This part keeps a hand-held microscope's optics in line; 5,000 a year. Datum: front face on the optical axis; x rearward, z up, mm.

- **Nose:** M8 x 0.5 spigot, 4.5 long; 30 N sideways, 50 ahead.
- **Focus wheel:** 21.5 across, 9.0 thick with washers, bearing rearward at x 20.0.
- **Lens carriage:** slides ±2 on lands 6.97 (x 6.7 to 9.5) and 6.32 (17.7 to 28.5); rear stop at 31.5, 270 N against the wheel. M3 guide screw at 25.3, from -y.
- **Splitter:** 7.6 x 6.4 x 0.5, 45°, x 39.5. Below, black glass 7 x 1, tilted 30°, z -6.3; above, film 8.2 square, z 3.9.
- **Main board:** underside z 4.8; M2 at (43, -7.2), (69.9, 7.6); pressed by buttons at (5.3, 6.5), (25.8, -5.5) and by the cord's plug at (70.7, -10.6).
- **Housing:** M2 at (6.5, -4.8), (26.3, 6), faces z ±4.8; 8.35 cradle at x 62.5.
- **Sensor board:** x 78.8, M2 at y ±9; foam seal, 13.5 across, at 76.1.

Zinc die casting gives wells, seats, pads and tunnel in one shot, which at 5,000 a year beats milling them from solid. It is painted matt black against stray light.

The wheel and the carriage's stop push apart with 270 N, so the frame closes round both sides of the wheel. Each bridge is 2.4 mm thick and 8.4 mm high, which makes 7 MPa. One such bridge alone, 12.4 mm off the axis, would bend at 415 MPa.

The cheeks are cast with 0.4 mm of stock and milled 9.2 mm apart, 0.2 mm more than wheel and washers. The carriage's bores, 7.0 and 6.35 mm, are reamed in one set-up, so they line up and leave 0.03 mm of play.

Behind them a well with a 45° floor seats the splitter, with a ledge for the film above and a drilled shaft down to the black glass. The tunnel to the sensor is 8.2 mm outside and lies in the cradle. Raised pads hold the main board 0.6 mm off the deck.

The part in FreeCAD (millimetres):

```python
"""Chassis. The origin lies on the optical axis, 50.5 ahead of the front face: take 50.5 from each x here to get the brief's."""

import math

import FreeCAD as App
import Part
from FreeCAD import Vector

FRONT_SCREWS = [(57, -4.8), (76.8, 6)]
CRADLE_X = 113
TEST_AT = (76.3, -5.5)
ZOOM_AT = (55.8, 6.5)
FINE_PITCH = 0.5
TAP_LEAD = 2.5 * FINE_PITCH
CHASSIS_X = 50.5
SPIGOT_THREAD = 8
SPIGOT_THREAD_L = 3.9
SPIGOT_TAP_X = CHASSIS_X + SPIGOT_THREAD_L + TAP_LEAD
SPIGOT_DRILL_X = SPIGOT_TAP_X + 1.6 * FINE_PITCH
WHEEL_X = 62
WHEEL_W = 8
FOCUS_TRAVEL = 2
WASHER_T = 1
WASHER_SUNK = 0.5
END_PLAY = 0.2
WASHERS = (WHEEL_X + WASHER_SUNK - WASHER_T, WHEEL_X + WHEEL_W - WASHER_SUNK)
CHEEKS = (WASHERS[0] - END_PLAY, WASHERS[1] + WASHER_T)
FRONT_BORE = 7
REAR_BORE = 6.35
CARRIAGE_END = 80
STOP_X, STOP_BORE = CARRIAGE_END + FOCUS_TRAVEL, 6.2  # its rear face stops on a step in the chassis
GUIDE_X = 75.8
GUIDE_THREAD = 3
SPLITTER_X = 90
SPLITTER_SIZE = (7.6, 6.4, 0.5)
WELL_HALF = 3.4
LEDGE_Z = 3.9
DIFFUSER_W = 8.2
TRAP_D = 4.2
TRAP_Z = -6.3
TRAP_TILT = 30
SEAL_X = 126.6
SENSOR_X = 128
SENSOR_T = 1.3
DECK_Z, NECK_D, SPINE_D, BRIDGE_Y, EAR_Y, GUIDE_Y, STOCK, EAR_THREAD_L = 4.2, 9, 8.2, (11.2, 13.6), 8.3, 7.9, 0.4, 3.5
PAD_Z, PAD_D = 4.8, 4.2  # pads hold the main board clear of the deck
BOARD_SCREWS, POST_Y, POST_D = [(93.5, -7.2), (120.4, 7.6)], 9, 4.4
SOCKET_REST = (120.4, -7.6)
KEY_RESTS, REST_D = [ZOOM_AT, TEST_AT], 2.8  # the board lies on rests where it is pressed
SENSOR_BOARD_X = SENSOR_X + SENSOR_T


def outline(corners, inset, z):
    """The arcs at corners (x, y, radius), counterclockwise, with every side set in by inset."""
    points = [Vector(x, y, z) for x, y, radius in corners]
    arcs = []
    for i, (x, y, radius) in enumerate(corners):
        before = (points[i] - points[i - 1]).normalize()
        after = (points[(i + 1) % len(points)] - points[i]).normalize()
        inward = (after - before).normalize()
        axis = before.cross(after).normalize()
        centre = points[i] + inward * (radius / math.cos(before.getAngle(after) / 2))
        r = radius - axis.z * inset
        arcs.append(Part.Arc(centre + before.cross(axis) * r, centre - inward * r, centre + after.cross(axis) * r))
    return arcs


def slot_ends(x, y, half, r, z):
    """The arcs at the ends of a slot along Y, their centres half from x, y."""
    return [
        Part.Arc(Vector(x + r, y + half, z), Vector(x, y + half + r, z), Vector(x - r, y + half, z)),
        Part.Arc(Vector(x - r, y - half, z), Vector(x, y - half - r, z), Vector(x + r, y - half, z)),
    ]


def solid_between(low, high):
    """A solid between two outlines, each given by its arcs, with flats from arc to arc."""
    faces, bottom, top = [], [], []
    for i, (foot, head) in enumerate(zip(low, high)):
        a, b = low[i - 1].EndPoint, foot.StartPoint
        c, d = head.StartPoint, high[i - 1].EndPoint
        arc = foot.toShape()
        circle = arc.Curve
        angle = math.degrees(arc.LastParameter - arc.FirstParameter)
        faces.append(Part.Face(Part.makePolygon([a, b, c, d, a])))
        faces.append(Part.makeLine(b, c).revolve(circle.Center, circle.Axis, angle))
        bottom += [Part.makeLine(a, b), arc]
        top += [Part.makeLine(d, c), head.toShape()]
    faces += [Part.Face(Part.Wire(bottom)), Part.Face(Part.Wire(top))]
    return Part.Solid(Part.Shell(faces))


def drafted(corners, z, height, taper):
    """A solid that rises from the outline through corners at z and narrows by taper degrees."""
    inset = height * math.tan(math.radians(taper))
    return solid_between(outline(corners, 0, z), outline(corners, inset, z + height))


def rounded(x, y, width, height, radius):
    """The corners of a rectangle with round corners, centred on x, y."""
    w, h = width / 2, height / 2
    return [(x - w, y - h, radius), (x + w, y - h, radius), (x + w, y + h, radius), (x - w, y + h, radius)]


def turned(steps):
    """A round solid about Z through steps (diameter, z)."""
    points = [Vector(0, 0, steps[0][1]), *[Vector(d / 2, 0, z) for d, z in steps], Vector(0, 0, steps[-1][1])]
    return Part.Face(Part.makePolygon([*points, points[0]])).revolve(Vector(0, 0, 0), Vector(0, 0, 1), 360)


def turned_on_axis(steps):
    """A round solid about the optical axis through steps (diameter, x)."""
    points = [Vector(steps[0][1], 0, 0), *[Vector(x, d / 2, 0) for d, x in steps], Vector(steps[-1][1], 0, 0)]
    return Part.Face(Part.makePolygon([*points, points[0]])).revolve(Vector(0, 0, 0), Vector(1, 0, 0), 360)


def space_above(z, tilt):
    """The space above a plane through the splitter's centre line at z, tilted about Y."""
    space = Part.makeBox(30, 30, 30, Vector(-15, -15, 0))
    space.Placement = App.Placement(Vector(SPLITTER_X, 0, z), App.Rotation(Vector(0, 1, 0), tilt))
    return space


WELL_X, BAFFLE_X = SPLITTER_X - WELL_HALF, 84.6
FRONT_CORE = [(6.5, CHASSIS_X - STOCK), (5, BAFFLE_X), (4.3, BAFFLE_X), (4.25, WELL_X)]
REAR_CORE = [(4.8, WELL_X), (7.2, SEAL_X + 0.5)]  # clear of the beam to the sensor's corners


def chassis_casting():
    """A closed frame round the wheel, the splitter's well over the light trap, the tunnel and the sensor's flange, as cast."""
    front, rear = CHEEKS[0] + STOCK, CHEEKS[1] - STOCK
    (inner, outer), side = BRIDGE_Y, DIFFUSER_W / 2 + 1.6
    flank = lambda ear: [(SPLITTER_X + side, side, 2), (81, side, 1.5), (79.2, ear, 1.5), (73.9, ear, 0.4), (73.9, outer, 2)]
    window = [(rear, 7, 0.5), (rear + 0.7, 7.7, 0.5), (rear + 0.7, inner, 0.6), (front - 0.7, inner, 0.6), (front - 0.7, 7.7, 0.5), (front, 7, 0.5)]
    opposite = lambda half: [(x, -y, r) for x, y, r in half[::-1]]
    frame = [*opposite(flank(GUIDE_Y)), *flank(EAR_Y), (58.2, outer, 2), (58.2, EAR_Y, 1), (52.6, EAR_Y, 1.5), (52.6, -4.2, 1.5), (front - 0.7, -outer, 2)]

    casting = drafted(frame, 0, DECK_Z, 1.5)
    casting = casting.cut(drafted(opposite(window) + window, 0, DECK_Z, -1.5))
    foot_r = (POST_D + 0.2) / 2
    head_r = foot_r - DECK_Z * math.tan(math.radians(1.5))
    for x, y in [*BOARD_SCREWS, SOCKET_REST]:
        low = slot_ends(x, 0.8 * y, 0.2 * abs(y), foot_r, 0)
        high = slot_ends(x, 0.8 * y, 0.2 * abs(y), head_r, DECK_Z)
        casting = casting.fuse(solid_between(low, high))
    flange = drafted(rounded(SEAL_X - 1.1, 0, 2.2, 2 * POST_Y + POST_D + 1, 0.5), 0, 7, 1)
    casting = casting.multiFuse([flange, *pads(FRONT_SCREWS, PAD_D)])
    casting = casting.fuse(casting.mirror(Vector(0, 0, 0), Vector(0, 0, 1))).removeSplitter()

    casting = casting.multiFuse([*pads([*BOARD_SCREWS, SOCKET_REST], PAD_D), *pads(KEY_RESTS, REST_D)])
    neck = turned_on_axis([(9.6, CHASSIS_X - STOCK), (10.6, 52.4), (10.6, 53), (9.8, 53.6), (9.8, SPIGOT_DRILL_X), (NECK_D, SPIGOT_DRILL_X + 0.8), (NECK_D, front - 1)])
    trap = (
        turned([(TRAP_D + 4.2, 0.1 - DECK_Z), (TRAP_D + 3.6, -DECK_Z - 0.3), (TRAP_D + 3.2, TRAP_Z - 3)])
        .translated(Vector(SPLITTER_X, 0, 0))
        .common(space_above(TRAP_Z, TRAP_TILT))
    )
    spine = turned_on_axis([(SPINE_D, rear + 1), (SPINE_D, CRADLE_X + 1), (NECK_D, SEAL_X - 3.2), (NECK_D + 0.4, SEAL_X - 2.6), (NECK_D + 2, SEAL_X - 2)])
    posts = [
        Part.makeCylinder(POST_D / 2, SENSOR_BOARD_X - SEAL_X + 1, Vector(SEAL_X - 1, y, 0), Vector(1, 0, 0))
        for y in (POST_Y, -POST_Y)
    ]
    for part in [neck, trap, spine, *posts]:
        casting = casting.fuse(part)
    casting = casting.removeSplitter()

    return (
        casting.cut(splitter_well())
        .cut(turned_on_axis(FRONT_CORE))
        .cut(turned_on_axis(REAR_CORE))
        .cut(trap_lead())
    )


def pads(places, d):
    return [Part.makeCone(d / 2, d / 2 - 0.1, PAD_Z - DECK_Z, Vector(x, y, DECK_Z)) for x, y in places]


def splitter_well():
    """With the diffuser's ledge above it."""
    well = drafted(rounded(SPLITTER_X, 0, 2 * WELL_HALF, 2 * WELL_HALF - 0.2, 0.3), -3.1, DECK_Z + 3.1, -1.5)
    well = well.common(space_above(-SPLITTER_SIZE[2] * math.sqrt(2), -45))
    ledge = drafted(rounded(SPLITTER_X, 0, DIFFUSER_W + 0.4, DIFFUSER_W + 0.4, 1), LEDGE_Z, 2, -3)
    return well.fuse(ledge)


def trap_lead():
    """The trap's shaft is cored from below as far as the deck; the rest is drilled."""
    bottom = TRAP_Z - 2
    lead = Part.makeCone((TRAP_D + 0.5) / 2, (TRAP_D + 0.1) / 2, -DECK_Z - bottom, Vector(SPLITTER_X, 0, bottom))
    return lead.makeFillet(0.5, [edge for edge in lead.Edges if edge.BoundBox.ZMin > -DECK_Z - 0.1])


def holes(places, radius, z, height):
    """Upright cylinders at places, from z up."""
    return [Part.makeCylinder(radius, height, Vector(x, y, z)) for x, y in places]


chassis = chassis_casting()
chassis = chassis.cut(Part.makeBox(2, 30, 30, Vector(CHASSIS_X - 2, -15, -15)))
chassis = chassis.cut(Part.makeBox(CHEEKS[1] - CHEEKS[0], 17, 12, Vector(CHEEKS[0], -8.5, -6)))

drilled = SPIGOT_THREAD - FINE_PITCH
chassis = chassis.cut(
    turned_on_axis([(SPIGOT_THREAD, CHASSIS_X), (SPIGOT_THREAD, SPIGOT_TAP_X), (drilled, SPIGOT_TAP_X), (drilled, SPIGOT_DRILL_X),
                    (FRONT_BORE, SPIGOT_DRILL_X + 0.15), (FRONT_BORE, WHEEL_X), (REAR_BORE, WHEEL_X), (REAR_BORE, STOP_X - 0.6),
                    (STOP_BORE, STOP_X - 0.6), (STOP_BORE, STOP_X)])
)
chassis = chassis.cut(Part.makeCylinder(TRAP_D / 2, -TRAP_Z, Vector(SPLITTER_X, 0, TRAP_Z)))
for hole in holes(BOARD_SCREWS, 1, -10, 20):
    chassis = chassis.cut(hole)

# tapped from both decks, so that no thread lies beside the carriage's bore
for hole in holes(FRONT_SCREWS, 0.8, -10, 20):
    chassis = chassis.cut(hole)
for thread in holes(FRONT_SCREWS, 1, PAD_Z - EAR_THREAD_L, EAR_THREAD_L) + holes(FRONT_SCREWS, 1, -PAD_Z, EAR_THREAD_L):
    chassis = chassis.cut(thread)

for y in (POST_Y, -POST_Y):
    chassis = chassis.cut(Part.makeCylinder(1, 6, Vector(SENSOR_BOARD_X, y, 0), Vector(-1, 0, 0)))
chassis = chassis.cut(Part.makeCylinder(GUIDE_THREAD / 2, GUIDE_Y, Vector(GUIDE_X, 0, 0), Vector(0, -1, 0)))

result = chassis.removeSplitter()
Part.show(result)
```
